Four of these join a drone's bottom plate to its deck, 30 mm above, and each carries one rotor arm. At 150 aircraft, that makes 600 a year.

Datum: midpoint of the four rotors, on the bottom plate's upper face; the arm points between +x and +y.
- Both plates have M3 screws at (74.5, 59.5) and (59.5, 74.5). The bottom plate also has 2.5 mm dowel holes at (68.5, 56.5) and (56.5, 68.5).
- The arm's shoulder seats 100 mm out, its axis 12 mm up and rising 4 degrees. Its spigot is 16 mm across and 15 mm long, with leads through it. An M3 screw from above enters it 92 mm out. A 2 mm dowel, 10 mm above the axis, sets its rotation.
- At the two front corners, the nose panel lies on one outer side: at x = 78.5 on one corner, at y = 78.5 on the other. It takes an M3 screw, 57.5 mm along and 12 mm up.

The rotor lifts 34 N, 216 mm beyond the shoulder. Keep it light; it gets wet.

The lift bends the joint with 34 N x 0.216 m = 7.3 N m, and the bore's angle decides whether the rotor stands upright. That calls for metal and accurate faces: 6061 aluminium, milled from square bar and anodised.

In plan it is a square corner with its inner side cut off at 45 degrees. This leaves about 16 mm of depth at the arm's axis, just enough to hold the 15 mm spigot, and the bore runs right through for the leads. The seat is milled square to the rising axis. It is 22 mm wide, so 3 mm of wall stands on each side of the bore. Face and bore are cut in one set-up on an angle plate.

The plate screws have blind M3 threads, 6.5 mm deep, at both ends. The arm's screw head sits in a 3.7 mm deep spot face, below the deck. Both panel threads are in every block, so one part fits all four corners.

CAD program (FreeCAD, mm):

```python
"""Corner block. Drawn where it stands in the body, for the arm between +x and +y."""

import math
import FreeCAD as App
import Part
from FreeCAD import Vector

PITCH = {2: 0.4, 2.5: 0.45, 3: 0.5, 4: 0.7, 6: 1}
CLEAR = {2: 2.4, 2.2: 2.6, 2.5: 2.9, 3: 3.4}
TAP_DEPTH, SHORT_TAP = 6.5, 5.5
SPOT_D = 6.2
LEAD_IN = 0.5
DOWEL_D = 2
PLATE_DOWEL_D = 2.5
DOWEL_GRIP = 0.02
DOWEL_SEAT = 4.5
DOWEL_TIGHT = DOWEL_D - DOWEL_GRIP
BELLY = 261
BOTTOM_T = 2
BLOCK_H = 30
FLOOR = BELLY + BOTTOM_T
PANEL_SCREW_X = 57.5
BLOCK_OUT, BLOCK_IN, BLOCK_BACK = 78.5, 53, 66
BLOCK_SCREW = (74.5, 59.5)
BLOCK_DOWEL = (68.5, 56.5)
ARM_ROOT = 100
ARM_Z = 275
DIHEDRAL = 4
SPIGOT_D = 16
SPIGOT_L = 15
FORK_SCREW_AT = 8
FORK_SCREW_SINK = 3.7
FORK_DOWEL_R = 10
FORK_DOWEL_SEAT = 4
X, Y, Z = Vector(1, 0, 0), Vector(0, 1, 0), Vector(0, 0, 1)
DOWN = Vector(0, 0, -1)


def place(x, y, z, axis=Z, angle=0):
    """A placement at that point, turned about the axis."""
    return App.Placement(Vector(x, y, z), App.Rotation(axis, angle))


FLIP = place(0, 0, 0, X, 180)
TO_RIGHT = place(0, 0, 0, Y, 90)
DIAGONAL = place(0, 0, 0, Z, 45)
ARM_IN_BLOCK = DIAGONAL * place(ARM_ROOT, 0, ARM_Z - FLOOR, Y, -DIHEDRAL)
BLOCK_HOLES = [BLOCK_SCREW, BLOCK_SCREW[::-1]]
PANEL_TAPS = [place(PANEL_SCREW_X, BLOCK_OUT, ARM_Z - FLOOR, X, -90), place(BLOCK_OUT, PANEL_SCREW_X, ARM_Z - FLOOR, Y, 90)]
FORK_SCREW = DIAGONAL * place(ARM_ROOT - FORK_SCREW_AT, 0, BLOCK_H - FORK_SCREW_SINK)
BLOCK_DOWELS = [place(x, y, 0) * FLIP for x, y in (BLOCK_DOWEL, BLOCK_DOWEL[::-1])]
FORK_DOWEL = place(0, 0, FORK_DOWEL_R, Y, 90)


def bore(d, depth):
    """A flat-bottomed hole, down from the origin."""
    return Part.makeCylinder(d / 2, depth, Vector(0, 0, 0), DOWN)


def tapped(d, depth):
    """A blind thread, drilled three pitches deeper."""
    return bore(d, depth).fuse(bore(d - PITCH[d], depth + 3 * PITCH[d]))


def sink(d, angle=90):
    """A countersink or lead-in of that diameter."""
    return Part.makeCone(d / 2, 0, d / 2 / math.tan(math.radians(angle / 2)), Vector(0, 0, 0), DOWN)


def prism(points, height):
    """A prism on a closed outline; a third number rounds that corner."""
    corners = [Vector(p[0], p[1], 0) for p in points]
    solid = Part.Face(Part.makePolygon(corners + corners[:1])).extrude(Vector(0, 0, height))
    for x, y, radius in (p for p in points if len(p) == 3):
        middle = Vector(x, y, height / 2)
        solid = solid.makeFillet(radius, [e for e in solid.Edges if e.CenterOfMass.distanceToPoint(middle) < 0.01])
    return solid


block = prism([(BLOCK_OUT, BLOCK_IN, 1.5), (BLOCK_OUT, BLOCK_OUT), (BLOCK_IN, BLOCK_OUT, 1.5), (BLOCK_IN, BLOCK_BACK, 3), (BLOCK_BACK, BLOCK_IN, 3)], BLOCK_H)

arm_face = ARM_IN_BLOCK * TO_RIGHT
cuts = [
    (arm_face, Part.makeBox(2 * BLOCK_H, 2 * BLOCK_H, BLOCK_H, Vector(-BLOCK_H, -BLOCK_H, 0))),
    (arm_face, bore(SPIGOT_D, SPIGOT_L + 5)),
    (arm_face, sink(SPIGOT_D + 2 * LEAD_IN)),
]
for x, y in BLOCK_HOLES:
    cuts.append((place(x, y, BLOCK_H), tapped(3, TAP_DEPTH)))
    cuts.append((place(x, y, 0) * FLIP, tapped(3, TAP_DEPTH)))
cuts += [(p, tapped(3, SHORT_TAP)) for p in PANEL_TAPS]
cuts.append((FORK_SCREW, bore(CLEAR[3], 12)))
cuts.append((FORK_SCREW, Part.makeCylinder(SPOT_D / 2, FORK_SCREW_SINK)))
cuts += [(p, bore(PLATE_DOWEL_D - DOWEL_GRIP, DOWEL_SEAT)) for p in BLOCK_DOWELS]
cuts.append((ARM_IN_BLOCK * FORK_DOWEL, bore(DOWEL_TIGHT, FORK_DOWEL_SEAT)))

for placement, tool in cuts:
    block = block.cut(tool.transformed(placement.toMatrix()))

result = block.removeSplitter()
Part.show(result)
```
